A robot's wrist joint needs a body that holds its drive unit and joins it to the next link, at right angles.

Distances along the drive's axis are from the open mouth.
- Drive unit, inserted from the mouth: Ø92 up to 46 mm, then Ø77. Twelve M3 screws on Ø85 pass through it and end at 53 mm; a Ø3 dowel on the same circle clocks it. A Ø92 lip seal is pressed in at the mouth.
- Cap: Ø100, meets the body at 116 mm.
- Next link: a spigot, Ø76 × 14.5 mm, its axis at 62 mm and its shoulder 76 mm from the drive's axis. Twelve radial M5 screws sit 8.5 mm inside the shoulder, and three Ø3 dowels on Ø83.
- A 6 mm hose and two thinner cables run from the cap's end, beside the drive unit, into the link.
- Peak torque 200 N m; 300 a year.

Two crossing barrels with a hollow inside suit a cored casting. At 300 a year a die-casting tool isn't repaid, so the body is sand-cast in A356, milled at its three openings and drilled in a jig.

The barrel is Ø100, like the cap, which leaves a 4 mm wall round the Ø92 bore. An inner land from 46 to 55 mm carries the drive unit. Its threads are 9 mm long, and the M3 screws use 7 of them. The torque puts 200/0.0425/12 = 390 N across each screw.

Above the land the cored room is again Ø92. That leaves 7.5 mm beside the Ø77 unit, enough for the 6 mm hose, and an opening leads on into the branch.

The branch is Ø92 round the Ø76 socket. Its 8 mm wall takes countersinks, so the M5 heads lie flush. The dowel holes have 0.07 mm of play, because the spigot does the centring. Cast edges have 4 mm radii outside and 2 mm in the core, also round the opening between the room and the branch's hollow: left sharp, the corners along its floor would crumble in the sand, and its rim would chafe the hose.

The model, in build123d:

```python
"""Small housing."""

from types import SimpleNamespace as Sizes
from build123d import *

BLEND, CORE_R, RUN_OUT = 4, 2, 0.05  # cast radii, outside and inside, and the run-out of a milled one
PIN_PLAY = 0.07
GEAR_PIN_PLAY = 0.1  # round a gear's dowels, which only clock pieces that a pilot centres
CAN_PLAY = 0.6  # round a motor can, which the gear centres
FLANGE_SCREWS = 12
HOSE_D = 6
BUS_D = 4
WRIST_FEED_D = 4.4
SMALL_LINES = {"air": (HOSE_D, 3.5, 0), "power": (WRIST_FEED_D, 4.7, 135), "bus": (BUS_D, 4.7, 225)}
BOARD_T = 1.6
PILLAR = 8
SMALL_FIT = Sizes(d=76, depth=15, bore=60, screw=5, count=12, row=8.5, pin=(3, 8), pin_pcd=83)


def joint_sizes(**given):
    """A joint's sizes, z from the housing's mouth toward the cap, x along its branch; adds the heights that follow from the stack."""
    j = Sizes(**given)
    j.out_z, j.seat, j.input_z, j.hub_z = j.front - 2.5, j.flange_z + j.can_t, j.gear_z + 3, j.stack_z + 2
    j.can_z = j.wall_z + j.bearing[1] + 2
    j.brake_z = j.can_z + j.brake_t
    j.shaft_z, j.bell_z = j.brake_z + 7, j.brake_z + 8
    j.top_z = j.bell_z + j.tube_bearing[1] + 2
    j.tube_z, j.board_z = j.top_z + 6, j.top_z + PILLAR
    j.post_z = j.board_z + BOARD_T + j.post
    j.can_bore = j.stator - 2 * j.rim
    j.window_r = j.can_bore / 2 - j.window[1]
    return j


SMALL = joint_sizes(name="Small", name_skin="Small", d=100, bulge=0, length=152, wall=4, mouth_r=2, cap=36, slant=0, cap_r=8, cap_wall=2.5, branch_z=62, branch_d=92, branch_x=76, fit=SMALL_FIT,
                    flange=92, pcd=85, out_d=58, out_pcd=44, out_count=8, out_screw=(5, 16), washer=None, out_pin=(4, 10, 5), out_pin_pcd=50, floor=9, hub=78, gap_r=42.2,
                    screw=(3, 40), body=74, can=77, spline=64, race=68, roller=4, stator=70, stack=18, gap_d=52, rotor=40, winding=4.5, rim=1.2, post=25, ratio=120, sweep=29,
                    back=15.5, flange_z=39, can_t=7, land=55, gear_z=42, stack_z=67, wall_z=73, hub_screw=(3, 30), core=2.4, name_tube="Small",
                    name_rear="Small", front=5, screw_z=13, gear_pin=(3, 16), input_d=42, hub_pcd=34, shaft=25, bore=19.5, bearing=(37, 7), tube_seal=(24, 3),
                    brake_d=68, brake_t=14, brake_hub=34, brake_pcd=61, brake_screw=(3, 30), ring=(38, 30), tube=17, track=18, tube_bore=15, tube_bearing=(26, 5), out_bore=30,
                    bell=76, skirt=55, lead_way=10, window=(16, 7), post_pcd=68, board_hole=18, socket_r=30, lines=SMALL_LINES)
CLEAR = {2.5: 2.9, 3: 3.4, 4: 4.5, 5: 5.5, 6: 6.6, 8: 9, 10: 11, 12: 13.5, 16: 17.5, 20: 22}
SUNK = 0.3  # a countersunk head lies this far under the face
DOWN = (Align.CENTER, Align.CENTER, Align.MAX)


def broken(points):
    """An outline whose corners (r, z, c) are chamfered by c."""
    out = []
    for before, p, after in zip(points[-1:] + points, points, points[1:] + points[:1]):
        ways = [(Vector(*q[:2]) - Vector(*p[:2])).normalized() * p[2] for q in (before, after)] if len(p) > 2 else [Vector()]
        out += [(p[0] + w.X, p[1] + w.Y) for w in ways]
    return out


def outline(points, plane=Plane.XZ):
    with BuildSketch(plane) as sketch:
        with BuildLine():
            Polyline(*broken(points), close=True)
        make_face()
    return sketch.sketch


def polar(d, z, count, start=0):
    return [Rot(0, 0, start + 360 * k / count) * Pos(d / 2, 0, z) for k in range(count)]


def radial(d, z, count):
    """Places round a diameter whose z looks outward."""
    return [at * Rot(0, 90, 0) for at in polar(d, z, count, 180 / count)]


def frame(origin, z, x):
    return Plane(origin, x_dir=x, z_dir=z).location


def countersink(d):
    return 2.24 * d + 2 * SUNK


def reamed(d, deep):
    """A blind dowel hole down from z = 0, with the drilled end that the reamer leaves."""
    with BuildPart() as hole:
        Cylinder(d / 2, deep, align=DOWN)
        Cylinder(round(d, 1) / 2 - 0.1, deep + 1, align=DOWN)
    return hole.part


def oblong(j, inset=0, z=0):
    """A housing's section: round, or drawn out away from the branch."""
    with BuildSketch(Plane.XY.offset(z)) as section:
        with Locations((-j.bulge / 2, 0)):
            SlotOverall(j.d + j.bulge - 2 * inset, j.d - 2 * inset) if j.bulge else Circle(j.d / 2 - inset)
    return section.sketch


def rim(j):
    """The face between housing and cap; level here, since slant is 0."""
    return Pos(0, 0, j.length - j.cap) * Rot(0, -j.slant, 0)


def branch(j):
    return frame((j.branch_x, 0, j.branch_z), (1, 0, 0), (0, 0, 1))


def socket_screws(fit, d, face=Location()):
    """Round a socket of outer diameter d whose mouth looks up from face."""
    return [face * at for at in radial(d, -fit.row, fit.count)]


def face_pins(fit, face=Location()):
    """The dowels between a socket's mouth and a spigot's shoulder; their z looks as that of face does."""
    return [face * at for at in polar(fit.pin_pcd, 0, 4)[:3]]


def face_pin_hole(fit, play=0):
    return fit.pin[0] + play, fit.pin[1] / 2 + 0.5


def gear_screws(j, z):
    return polar(j.pcd, z, FLANGE_SCREWS, 180 / FLANGE_SCREWS)


def gear_pin(j, z):
    """Clocks gear, motor can and housing to each other."""
    return Pos(j.pcd / 2, 0, z)


def housing_skin(j, more=0):
    with BuildPart() as skin:
        extrude(oblong(j, z=-more), j.length + 2 * more)
        with BuildSketch(Plane.YZ):
            with Locations((0, j.branch_z)):
                Circle(j.branch_d / 2)
        extrude(amount=j.branch_x + more)
        fillet([edge for edge in skin.edges() if edge.geom_type not in (GeomType.LINE, GeomType.CIRCLE)], BLEND)
    return skin.part


def branch_room(j, more):
    """Outside the barrel the branch is hollow all round, inside it only above the land."""
    start = min(j.branch_x - j.fit.depth - 1, j.d / 2 + 1)
    with BuildPart() as room:
        with BuildSketch(Plane.YZ):
            with Locations((0, j.branch_z)):
                Circle(j.fit.d / 2 - 2.5)
        extrude(amount=j.branch_x + more)
        with Locations((start, 0, j.land)):
            Box(j.d, j.d, j.d, align=(Align.MAX, Align.CENTER, Align.MAX), mode=Mode.SUBTRACT)
    return room.part


def housing_room(j, more=0):
    """The cored room, above the land that carries the gear."""
    with BuildPart() as room:
        extrude(oblong(j, j.wall, j.land), j.length - j.land + more)
        add(branch_room(j, more))
        # first the opening's edges toward barrel and branch, then the one smooth edge that runs round the floor, the opening's sides and the hollow's inner end
        fillet([edge for edge in room.edges() if edge.geom_type not in (GeomType.LINE, GeomType.CIRCLE)] + room.edges().filter_by(Axis.Y), CORE_R)
        fillet(room.edges().sort_by(Axis.Z)[0], CORE_R)
        if j.bulge:
            with BuildSketch(Plane.XY.offset(j.wall + 1)):
                with Locations((-j.bulge, 0)):
                    Circle(j.d / 2 - j.wall)
                Circle(j.d / 2 + 1, mode=Mode.SUBTRACT)
                Rectangle(2 * j.d, j.d * 0.8, mode=Mode.INTERSECT)
            extrude(amount=j.land + CORE_R - j.wall)
            fillet([edge for edge in room.edges().group_by(Axis.Z)[0] if edge.geom_type == GeomType.CIRCLE], CORE_R)
    return room.part


def mouth_edge(j):
    """What is milled off to round the rim of the mouth; the cutter runs out just clear of face and wall."""
    with BuildPart() as barrel:
        extrude(oblong(j, -RUN_OUT, -RUN_OUT), 3 * j.mouth_r)
        fillet(barrel.edges().group_by(Axis.Z)[0], j.mouth_r)
    with BuildPart() as waste:
        extrude(oblong(j, -j.mouth_r, -RUN_OUT), j.mouth_r)
        add(barrel.part, mode=Mode.SUBTRACT)
    return waste.part


j = SMALL

fit = j.fit
with BuildPart() as case:
    add(housing_skin(j))
    split(bisect_by=Plane(rim(j)), keep=Keep.BOTTOM)
    add(housing_room(j), mode=Mode.SUBTRACT)
    revolve(outline([(0, 0), (j.flange / 2 + 0.5, 0), (j.flange / 2, 0.5), (j.flange / 2, j.seat), ((j.can + CAN_PLAY) / 2, j.seat), ((j.can + CAN_PLAY) / 2, j.land + 1), (0, j.land + 1)]), mode=Mode.SUBTRACT)
    add(mouth_edge(j), mode=Mode.SUBTRACT)
    with Locations(*gear_screws(j, j.land)):
        Cylinder(j.screw[0] / 2, j.land - j.seat, align=DOWN, mode=Mode.SUBTRACT)
    with Locations(gear_pin(j, j.land)):
        Cylinder((j.gear_pin[0] + GEAR_PIN_PLAY) / 2, j.land - j.seat, align=DOWN, mode=Mode.SUBTRACT)
    with Locations(*face_pins(fit, branch(j))):
        add(reamed(*face_pin_hole(fit, PIN_PLAY)), mode=Mode.SUBTRACT)
    with Locations(branch(j)):
        Cylinder(fit.d / 2, fit.depth, align=DOWN, mode=Mode.SUBTRACT)
        Cone(fit.d / 2, fit.d / 2 + 0.5, 0.5, align=DOWN, mode=Mode.SUBTRACT)
    for at in socket_screws(fit, j.branch_d, branch(j)):  # flush screws
        with Locations(at):
            CounterSinkHole(CLEAR[fit.screw] / 2, countersink(fit.screw) / 2, (j.branch_d - fit.d) / 2 + 2, 90)

result = case.part
```
